Please design the tie that joins the two tail posts of a mast carrier's frame. Each carrier has one at the foot of the posts and one at the top, so we need 24 a year.

The posts are 60 mm square steel tubes with 4 mm walls, upright, with 120 mm between their facing sides. The lower tie ends level with the posts' feet. The upper one ends level with their tops, where a 6 mm plate lies across posts and tie and is welded to them.

Two hinge lugs for the mast stand on that plate above the upper tie, 36.5 mm to each side of the middle. Their pin lies 44 mm above the plate and 10 mm forward of the tie's middle. With the lifting cylinder at its relief pressure they pull together with up to 24 kN upward and 21 kN rearward. The frame is welded, then painted, and works outdoors.

A straight piece between two flat faces needs only two square saw cuts. I take the posts' own section, 60 x 60 x 4 mm tube in S355, 120 mm long. Its front and rear then lie flush with the posts, the top plate rests on one level surface, and no further bar has to be stocked.

Strength doesn't decide the section. Each lug is 23.5 mm from a post, so the upward pull bends the tie by 12 kN x 23.5 mm = 282 N m and the rearward pull by 247 N m. With a section modulus of about 15,100 mm³ that makes 35 MPa together. The pin is 80 mm above the tie's middle, so each lug also twists the tie, by 10.5 kN x 80 mm + 12 kN x 10 mm = 960 N m. That makes 38 MPa of shear in the walls, and the upward pull adds 27 MPa. Bending and shear together equal a tension of about 118 MPa, a third of the yield strength of S355.

Both places get the same piece, with no holes and no right or wrong way round.

CAD program (CadQuery, mm):

```python
"""Tail tie. Drawn on end: z runs along it from one post's face to the other's; in the frame it lies level."""

import cadquery as cq

POST = 60
TAIL_Y = 90
WALL = 4
R = WALL + 1

length = 2 * TAIL_Y - POST

bore = (
    cq.Workplane("XY")
    .rect(POST - 2 * WALL, POST - 2 * WALL)
    .extrude(length)
    .edges("|Z")
    .fillet(R - WALL)
)

result = (
    cq.Workplane("XY")
    .rect(POST, POST)
    .extrude(length)
    .edges("|Z")
    .fillet(R)
    .cut(bore)
)
```
